- The lower of two levels that carry a small scanning lidar on top of a robot.
- Datum: the lidar's vertical axis, X forward.
- Below: four posts with M3 threads at (±29.5, ±34) mm.
- Above: four 5 mm spacers with M3 studs, on a 36 mm radius at 30°, 150°, 210° and 330°. They carry a disc with the lidar.
- The lidar is held by three screws from under that disc, on a 42 mm circle with heads 5 mm across. They should stay reachable from below when the mount is off its posts.
- A lead comes down behind, at (−36.5, −26), and must pass freely.
- Someone will lift the 2.4 kg robot by this mount.
- Indoor use, in view. 300 a year.

This is a flat adapter between two hole patterns. I laser cut it from 2 mm 5052-H32, tumble it and anodise it black. Nothing here needs a bend.

An 82 mm disc carries the spacers but stops short of the posts, which stand 45 mm from the axis. A rectangle of 66.6 × 75.6 mm joined to the disc adds four ears. They leave 2.1 mm of metal round each 3.4 mm post hole. At the lead's place the edge is 33.3 mm behind the axis, so the lead runs clear.

The middle is cut out to 50 mm. The lidar's screw heads reach 47 mm across, so a driver gets to all three.

Lifting the robot puts about 5.9 N on each post, 16 mm from the nearest spacer. Across the 12.6 mm of ring left beside a spacer's hole that gives about 11 MPa.

The laser leaves the edges square, with burrs on them just where fingers take the robot's weight. So the plate is tumbled before anodising, until every edge is rounded by about 0.3 mm. The program keeps the plain outline for the laser and gives the rounding as a note.

CAD program (FreeCAD, mm):

```python
"""Lidar platform."""

import math
import FreeCAD as App
import Part
from FreeCAD import Vector

M2_5 = 2.5
M3 = 3
CLEAR = {M2_5: 2.9, M3: 3.4}
MOUNT_T, DISC_D, PLATFORM_EAR = 2, 82, 3.8
LIDAR_POST_PITCH = (59, 68)
DISC_SPACER_R = 36
DISC_SPACER_ANGLES = (30, 150, 210, 330)
PLATFORM_HOLE = 50
LIDAR_POSTS = [(sx * LIDAR_POST_PITCH[0] / 2, sy * LIDAR_POST_PITCH[1] / 2) for sx in (1, -1) for sy in (1, -1)]


def polar(radius, angle):
    return radius * math.cos(math.radians(angle)), radius * math.sin(math.radians(angle))


DISC_SPACERS = [polar(DISC_SPACER_R, a) for a in DISC_SPACER_ANGLES]

# the disc's seam is turned to lie inside an ear
disc = Part.makeCylinder(DISC_D / 2, MOUNT_T).rotated(Vector(0, 0, 0), Vector(0, 0, 1), 45)

length, width = [p + 2 * PLATFORM_EAR for p in LIDAR_POST_PITCH]
ears = Part.makeBox(length, width, MOUNT_T, Vector(-length / 2, -width / 2, 0))
corners = [e for e in ears.Edges if e.BoundBox.ZLength > MOUNT_T / 2]
ears = ears.makeFillet(PLATFORM_EAR, corners)

holes = [Part.makeCylinder(PLATFORM_HOLE / 2, MOUNT_T + 2, Vector(0, 0, -1))]
for x, y in LIDAR_POSTS + DISC_SPACERS:
    holes.append(Part.makeCylinder(CLEAR[M3] / 2, MOUNT_T + 2, Vector(x, y, -1)))

plate = disc.fuse(ears).removeSplitter()
plate = plate.cut(holes)  # tumbled before anodising, to round every edge by about 0.3

result = plate
Part.show(result)
```
